The shaft joins a gear motor to a drive wheel on a 350 kg floor-cleaning robot and carries the wheel's load.

Positions run outward along the axis from the mounting plate's outer face, in mm:
- -42 to -6.2: the gear's hollow output, bore 20, with a 6 mm keyway.
- -2 to 13 and 36 to 51: two 6205 bearings (25 bore) in a fixed housing. From 13 to 36 a shoulder in the housing keeps their outer rings apart, and a spacer sleeve on the shaft the inner ones.
- 52.5 to 59.5: a lip seal for a 32 mm track.
- 62 to 86: the wheel's hub, bore 25, with an 8 mm keyway. An M8 × 20 bolt with a 3 mm washer holds it from outside.

Loads: 1,750 N radially at 57; 30 N m continuous, 65 N m peak, both ways. The shaft must not move axially. Wet floors with detergent. Quantity: 600 a year.

Torque enters at one end and leaves at the other, with the bearings between, so the shaft is a row of steps turned from C45 and zinc-plated. The whole 25 mm length from -6 to 51, over which the outer bearing is pressed, and the seal's track are ground and masked from the zinc: 8 µm of it would add 16 µm to the diameter, where k6 allows a band of 13 µm, and the seal's lip would wear it off. Bare, the track would rust where detergent washes its grease away, so it is hard-chromed, 30 µm thick, and then ground to size. It is greased for the lip.

A 32 mm collar from 51 to 62 does three jobs: it stops against the outer bearing, gives the seal its track and is the wheel's shoulder. A circlip groove just inside the inner bearing fixes the shaft the other way. The outer end stops at 85, 1 mm short of the hub's face, so the bolt clamps the wheel and not the shaft.

Bending is small, because the load lies 13.5 mm from the outer bearing's middle: 23.6 N m, or 15 MPa at 25 mm diameter. Peak torque gives 41 MPa in the 20 mm end, before the keyseat's notch. The 6 × 25 key there sees 6,500 N on 19 × 2.5 mm, 137 MPa. Both keyseats are milled on the same side.

The model, in build123d:

```python
"""Wheel shaft."""

from build123d import *

UP = (0, 0, 1)
LEFT = (1, 0, 0)
BEARING = (25, 52, 15)
BEARING_Z = (-2, 36)
WHEEL_SEAT = (62, 86)


def outline(points, plane=Plane.XY, inset=0):
    """A polygon of (u, v) or (u, v, corner radius)."""
    with BuildSketch(plane) as shape:
        Polygon(*[p[:2] for p in points], align=None)
        for u, v, r in (p for p in points if len(p) > 2):
            fillet(shape.vertices().sort_by_distance((u, v, 0))[0], r)
        if inset:
            offset(amount=-inset, kind=Kind.INTERSECTION)
    return shape.sketch


def turned(profile):
    """Revolves a profile of (diameter, z) or (diameter, z, corner radius) about z."""
    revolve(outline([(p[0] / 2, *p[1:]) for p in profile], Plane.XZ), Axis.Z)


def keyseat(d, width, deep, z0, z1):
    """A round-ended seat to DIN 6885, on the +x side of a shaft."""
    with BuildSketch(Plane((d / 2 - deep, 0, (z0 + z1) / 2), UP, LEFT)) as seat:
        SlotOverall(z1 - z0, width)
    extrude(seat.sketch, deep + 1, mode=Mode.SUBTRACT)


MOTOR_KEY = (20, 6, 3.5, -36, -11)
WHEEL_KEY = (25, 8, 4, 63, 83)

d, collar, end = BEARING[0] + 0.01, BEARING_Z[1] + BEARING[2], WHEEL_SEAT[1] - 1  # k6 seats
with BuildPart() as shaft:
    turned([(0, -40), (18, -40), (19.98, -39), (19.98, -6), (d - 1, -6), (d, -5.5), (d, -3.3), (23.9, -3.3), (23.9, -2), (d, -2), (d, collar), (32, collar),
        (32, WHEEL_SEAT[0] - 1), (31, WHEEL_SEAT[0]),
            (d - 0.03, WHEEL_SEAT[0]), (d - 0.03, end - 0.5), (d - 1, end), (8, end), (8, end - 20), (0, end - 20)])
    keyseat(*MOTOR_KEY)
    keyseat(*WHEEL_KEY)

result = shaft.part
```
